- Upright carrier on a drone's centre plane for its electronics and two battery sockets.
- Datum, mm: y aft from the aircraft's middle, z up from the frame's deck.
- Deck: M3 threads 13 right of centre at y 64 and 76.
- Post on the left face: M3 threads at y -84, z 61 and 105. Its foot passes underneath, 11 high.
- Sockets, one per face, on shared M3 bolts at y -97, z 56 and 110. Plugs push or pull with 50 N.
- Left, M3: computer y 10 and 70, z 66 and 126; blower (-50, 90), (-10, 130).
- Right, M3: flight board y -60.5 and -15.5, z 38.5 and 83.5; receiver y -60 and -24, z 122; radio y 40, z 71 and 121.
- Leads cross at y 5 to 75, z 25 to 50.
- Room: z to 148, rear wall at y 93.4. Two ribs on that wall, 2.1 apart, guide the carrier's upper rear corner from y 88 and z 138.
- 2,000 a year.

Everything mounts on one plane, so this is a sheet: 5052, 1.5 mm, laser-cut, with one foot bent on the brake. 5052 takes the 2 mm inside radius without cracking.

The foot is 24 mm wide and turns right onto the deck's two threads. The front is held by the post, so no second foot is needed. The lower edge stays 12 mm above the deck and clears the post's foot by 1.

The plugs push 13 mm from the post's screws: 50 x 13 = 650 N mm on a strip 54 wide, Z = 20 mm³, gives 32 MPa.

Fourteen holes of 4.2 mm take pressed-in standoffs for the modules, so each one can be unscrewed from its own side. A window of 86 x 34 mm lets the leads cross, and two smaller ones take out metal behind the modules.

CAD program (build123d, mm):

```python
"""Spine plate. x runs left from the centre plane and y aft; the deck's top lies at z = 344."""

from build123d import *

CUT = Mode.SUBTRACT
SIDES = (1, -1)
CLEAR = {2.2: 2.5, 2.5: 2.9, 2.9: 3.2, 3: 3.4, 4: 4.5, 5: 5.5}  # clearance holes
CLINCH = {3: 4.2, 4: 5.4}  # holes for self-clinching nuts and standoffs
BAY_FLOOR = 361
BAY_TOP = 493
DECK, LOWER_DECK, BLOCK_HEIGHT = 1.5, 311, 30
BLOCK_FLOOR = LOWER_DECK + DECK
UPPER_DECK = BLOCK_FLOOR + BLOCK_HEIGHT
DECK_TOP = UPPER_DECK + DECK
SPINE_Y, SPINE_TOP, SPINE_FOOT, SPINE_TAB_Y, BEND_R = (-108, 93), 488, 21, 70, 2
SPINE_SCREWS = [(-13, SPINE_TAB_Y + side * 6) for side in SIDES]
POST_Y = -84
POST_FOOT = (84, 11)
POST_SCREWS = [(POST_Y, z) for z in (405, 449)]
FLIGHT_AT = (-38, 405)
FLIGHT_PITCH = 45
COMPUTER_AT = (40, 440)
COMPUTER_PITCH = 60
BLOWER_AT = (-30, 454)
BLOWER_EARS = [(-20, -20), (20, 20)]
RECEIVER_AT = (-42, 466)
RADIO_AT = (40, 440)
RECEIVER_HOLES, RADIO_HOLES = [(side * 18, 0) for side in SIDES], [(0, side * 25) for side in SIDES]
SOCKET_Y = -97
SOCKET_EAR = 27
PACK_Z = (BAY_FLOOR + BAY_TOP) / 2


def shifted(at, points):
    return [(at[0] + u, at[1] + v) for u, v in points]


def square(pitch):
    return [(u * pitch / 2, v * pitch / 2) for u in SIDES for v in SIDES]


def outline(points, plane=Plane.XY):
    """A face through points (u, v) or (u, v, corner radius)."""
    with BuildSketch(plane) as sketch:
        with BuildLine():
            Polyline(*[p[:2] for p in points], close=True)
        make_face()
        for point in points:
            if len(point) > 2:
                fillet(sketch.vertices().sort_by_distance((*point[:2], 0))[0], point[2])
    return sketch.sketch


def prism(points, axis, start, end, mode=Mode.ADD):
    """An outline in (y, z), (x, z) or (x, y), extruded along X, Y or Z."""
    plane, direction = {"X": (Plane.YZ.offset(start), (1, 0, 0)), "Y": (Plane.XZ.offset(-start), (0, 1, 0)), "Z": (Plane.XY.offset(start), (0, 0, 1))}[axis]
    extrude(outline(points, plane), amount=end - start, dir=direction, mode=mode)


def slab(x, y, z, r=0, axis="Z", mode=Mode.ADD):
    """A block between two values on each axis; the edges along axis have the radius r."""
    u, v, w = {"X": (y, z, x), "Y": (x, z, y), "Z": (x, y, z)}[axis]
    prism([(a, b, r) if r else (a, b) for a, b in ((u[0], v[0]), (u[1], v[0]), (u[1], v[1]), (u[0], v[1]))], axis, *w, mode)


def span(middle, size):
    return middle - size / 2, middle + size / 2


def rods(d, points, axis, start, end, mode=Mode.ADD):
    """Round bosses or holes along an axis."""
    middle = (start + end) / 2
    with Locations(*[{"X": (middle, u, v), "Y": (u, middle, v), "Z": (u, v, middle)}[axis] for u, v in points]):
        Cylinder(d / 2, abs(end - start), rotation={"X": (0, 90, 0), "Y": (90, 0, 0), "Z": (0, 0, 0)}[axis], mode=mode)


def holes(d, points, axis, start, end):
    rods(d, points, axis, start, end, CUT)


LEFT_STANDOFFS = shifted(COMPUTER_AT, square(COMPUTER_PITCH)) + shifted(BLOWER_AT, BLOWER_EARS)
RIGHT_STANDOFFS = shifted(FLIGHT_AT, square(FLIGHT_PITCH)) + shifted(RECEIVER_AT, RECEIVER_HOLES) + shifted(RADIO_AT, RADIO_HOLES)
SOCKET_BOLTS = [(SOCKET_Y, PACK_Z + side * SOCKET_EAR) for side in SIDES]
SPINE_TAB, SPINE_EDGE = 24, DECK_TOP + POST_FOOT[1] + 1
SPINE_WINDOWS = [((-4, 82), (364, 398)), ((20, 60), (424, 456)), ((-50, -26), (390, 412))]

half = DECK / 2
with BuildPart() as plate:
    slab(span(0, DECK), SPINE_Y, (SPINE_EDGE, SPINE_TOP), 5, "X")
    prism([(half, SPINE_EDGE), (half, DECK_TOP, BEND_R + DECK), (-SPINE_FOOT, DECK_TOP), (-SPINE_FOOT, DECK_TOP + DECK), (-half, DECK_TOP + DECK, BEND_R), (-half, SPINE_EDGE)], "Y", *span(SPINE_TAB_Y, SPINE_TAB))
    for y, z in SPINE_WINDOWS:
        slab(span(0, DECK), y, z, 6, "X", CUT)
    holes(CLINCH[3], LEFT_STANDOFFS + RIGHT_STANDOFFS, "X", -half, half)
    holes(CLEAR[3], SOCKET_BOLTS + POST_SCREWS, "X", -half, half)
    holes(CLEAR[3], SPINE_SCREWS, "Z", DECK_TOP, DECK_TOP + DECK)

result = plate.part
```
